Middle body of a servo motor, between two end shields. Distances run from its front face; the shaft axis is the centre.
- Shields: 192 mm square, 240 across cut corners, 214 apart. Each has a 184 x 9 spigot with O-ring, and four M10 screws on a 215 circle at the corners, reaching up to 19 mm in.
- Wound steel core: 178.3 across, 90 long, front at 66, put in from the rear. A 6 mm wide key stands proud at the bottom, to 90.5 from the axis.
- Terminal hood on top, centred at 160: M4 screws on a 72 square, 28 mm lead bush at 173, M5 earth screw at 189.5, 13 off centre.
- Rating plate on one side: two 2 mm rivets 64 apart, centred at 40, 41.5 above the axis.
- Holds 80 Nm from the core and sheds its heat; runs up to 120 °C.
- 4,000 a year.

Nearly everything here runs the full length, so I extrude it in 6063-T6: outline, 176 mm bore, key groove and four 8.5 mm ports that only need tapping for M10. Hollows beside the ports save metal and leave 4 mm outer walls. They start 45 mm from the centre line, so the hood's M4 holes stay in solid metal.

The bore is turned to 178 from the rear and stops at 66 mm, which leaves a 1 mm shoulder for the core. The core is 0.3 mm larger. At 150 °C the bore grows 178 x 23e-6 x 130 = 0.53 mm, so it drops in freely. In service about 0.19 mm of the grip is lost and 0.11 stays.

Both ends get a 184 mm recess, 10 deep for the 9 mm spigots, with a slim lead-in for the O-ring. The wall at mid-side is 7 mm round the core and 4 mm at the recesses. The sawn ends are faced.

CAD program (build123d, mm):

```python
"""Housing, built along z from its front face, with y up and the shaft axis at the centre.

The values named _X run from the motor's flange face, FRONT_L ahead of the housing; PLATE_Z runs from the underside, AXIS_Z below the axis.
"""

import math
from build123d import *

SIDE, CORNERS, EDGE_R = 192, 240, 1.5
AXIS_Z = SIDE / 2
FRONT_L = 72
HOUSING_L = 214
DRAFT = 1.5
PITCH = {3: 0.5, 4: 0.7, 5: 0.8, 6: 1, 8: 1.25, 10: 1.5, 12: 1.75}
TAP_DRILL = {3: 2.5, 4: 3.3, 5: 4.2, 6: 5, 8: 6.8, 10: 8.5, 12: 10.2}
DRILL_POINT = 140
BOLT_R = 215 / 2
JOINT_D = 184
RECESS_L = 10
TIE_TAP = 24
CORE_X = 138
STATOR_D = 178
PROFILE_BORE = 176
STATOR_KEY, STATOR_KEY_TURN, STATOR_KEY_PLAY = (6, 3), 270, 0.3  # half in the core, half in a groove of the extrusion
VOID_IN, VOID_FROM, PROFILE_WALL, PORT_RIB = 95.5, 45, 4, 17  # hollows of the extrusion
OPENING_X = 245
OPENING_D = 28
EARTH_X = 261.5
EARTH_Y = 13
PLATE_X = 112
PLATE_Z = 137.5
RIVET_PITCH = 64
RIVET_D = 2
RIVET_HOLE_L = 6
HOOD_X = 232
HOOD_SCREWS = 72
HOOD_TAP = 9


def polar(r, angle):
    return r * math.cos(math.radians(angle)), r * math.sin(math.radians(angle))


def lean(height, angle=DRAFT):
    return height * math.tan(math.radians(angle))


def outline(points, plane=Plane.XY):
    """A closed outline through (u, v) or (u, v, corner radius)."""
    with BuildSketch() as sketch:
        with BuildLine():
            Polyline(*[p[:2] for p in points], close=True)
        make_face()
        for u, v, radius in (p for p in points if len(p) == 3):
            fillet(sketch.vertices().sort_by_distance((u, v, 0))[0], radius)
    return plane * sketch.sketch


def half_section(points):
    """An outline of (radius, z) to revolve about z."""
    return outline(points, Plane.XZ)


def octagon(side, corners, radius=0):
    """A square with its corners cut."""
    with BuildSketch() as sketch:
        Rectangle(side, side)
        Rectangle(corners, corners, rotation=45, mode=Mode.INTERSECT)
        if radius:
            fillet(sketch.vertices(), radius)
    return sketch.sketch


def turned(points):
    with BuildPart() as part:
        revolve(half_section(points), Axis.Z)
    return part.part


def tube(inner_d, outer_d, z0, z1):
    return turned([(inner_d / 2, z0), (outer_d / 2, z0), (outer_d / 2, z1), (inner_d / 2, z1)])


def drill_tip(d):
    return lean(d / 2, 90 - DRILL_POINT / 2)


def drill_depth(size, thread):
    """Full-diameter depth of the tap drill under a blind thread."""
    return thread + 2 * PITCH[size]


def blind_hole(d, depth):
    return turned([(0, 0), (d / 2, 0), (d / 2, -depth), (0, -depth - drill_tip(d))])


def tapped_hole(size, thread):
    """A blind thread from z = 0 downward."""
    core, deep = TAP_DRILL[size], drill_depth(size, thread)
    return turned([(0, 0), (size / 2, 0), (size / 2, -thread), (core / 2, -thread), (core / 2, -deep), (0, -deep - drill_tip(core))])


def corner_voids(start, rib, inner, inset=0):
    """The eight hollows beside the corner screws, counted from +x toward +y: from start along a side to the screw's rib, outside the radius inner."""
    wall = PROFILE_WALL + inset
    with BuildSketch() as sketch:
        add(octagon(SIDE - 2 * wall, CORNERS - 2 * wall))
        Circle(inner + inset, mode=Mode.SUBTRACT)
        for angle in (0, 90):
            Rectangle(2 * SIDE, 2 * (start + inset), rotation=angle, mode=Mode.SUBTRACT)
            Rectangle(2 * SIDE, rib + 2 * inset, rotation=angle + 45, mode=Mode.SUBTRACT)
        fillet(sketch.vertices(), 1.8 - inset / 2)
    return sorted(sketch.faces(), key=lambda f: math.atan2(f.center().Y, f.center().X) % math.tau)


BOLTS = [polar(BOLT_R, 45 + 90 * k) for k in range(4)]
SQUARE = [(-1, -1), (1, -1), (1, 1), (-1, 1)]
HOOD_HOLES = [(u * HOOD_SCREWS / 2, v * HOOD_SCREWS / 2) for u, v in SQUARE]
RIVETS_X = [PLATE_X + way * RIVET_PITCH / 2 for way in (-1, 1)]


def top_face(x, y, z):
    """A place on the top of a piece that is built along the axis; its z points out of that face."""
    return Plane((x, y, z), x_dir=(1, 0, 0), z_dir=(0, 1, 0)).location


def housing_profile():
    """The extruded section, with four screw ports at the core size of M10 and the groove of the stator's key."""
    with BuildSketch() as profile:
        add(octagon(SIDE, CORNERS, EDGE_R))
        Circle(PROFILE_BORE / 2, mode=Mode.SUBTRACT)
        add(corner_voids(VOID_FROM, PORT_RIB, VOID_IN), mode=Mode.SUBTRACT)
        with Locations(BOLTS):
            Circle(TAP_DRILL[10] / 2, mode=Mode.SUBTRACT)
        with PolarLocations((STATOR_D + STATOR_KEY[1]) / 2 + STATOR_KEY_PLAY, 1, STATOR_KEY_TURN):
            Rectangle(2 * STATOR_KEY[1], STATOR_KEY[0] + STATOR_KEY_PLAY, align=(Align.MAX, Align.CENTER), mode=Mode.SUBTRACT)
    return profile.sketch


RECESS_PATH = [(JOINT_D / 2 + 0.6, 0), (JOINT_D / 2, 1.5), (JOINT_D / 2, RECESS_L)]
STATOR_SEAT_PATH = [(r, HOUSING_L - z) for r, z in RECESS_PATH] + [
    (STATOR_D / 2 + 0.8, HOUSING_L - RECESS_L), (STATOR_D / 2, HOUSING_L - RECESS_L - 2), (STATOR_D / 2, CORE_X - FRONT_L), (PROFILE_BORE / 2 - 1, CORE_X - FRONT_L)]

inside = PROFILE_BORE / 2 - 1
with BuildPart() as housing:
    extrude(housing_profile(), HOUSING_L)
    add(turned([(inside, 0), *RECESS_PATH, (inside, RECESS_L)]), mode=Mode.SUBTRACT)
    add(turned([(inside, HOUSING_L), *STATOR_SEAT_PATH]), mode=Mode.SUBTRACT)
    with Locations(BOLTS):
        add(tube(0, 10, 0, TIE_TAP), mode=Mode.SUBTRACT)
        add(tube(0, 10, HOUSING_L - TIE_TAP, HOUSING_L), mode=Mode.SUBTRACT)
    # under the hood: opening for the leads, earth thread, four screws
    with Locations(top_face(0, SIDE / 2, OPENING_X - FRONT_L)):
        add(tube(0, OPENING_D, -15, 0), mode=Mode.SUBTRACT)
    with Locations(top_face(EARTH_Y, SIDE / 2, EARTH_X - FRONT_L)):
        add(tube(0, 5, -12, 0), mode=Mode.SUBTRACT)
    with Locations([top_face(v, SIDE / 2, HOOD_X + u - FRONT_L) for u, v in HOOD_HOLES]):
        add(tapped_hole(4, HOOD_TAP), mode=Mode.SUBTRACT)
    with Locations([Plane((-SIDE / 2, PLATE_Z - AXIS_Z, x - FRONT_L), z_dir=(-1, 0, 0)).location for x in RIVETS_X]):
        add(blind_hole(RIVET_D, RIVET_HOLE_L), mode=Mode.SUBTRACT)

result = housing.part
```
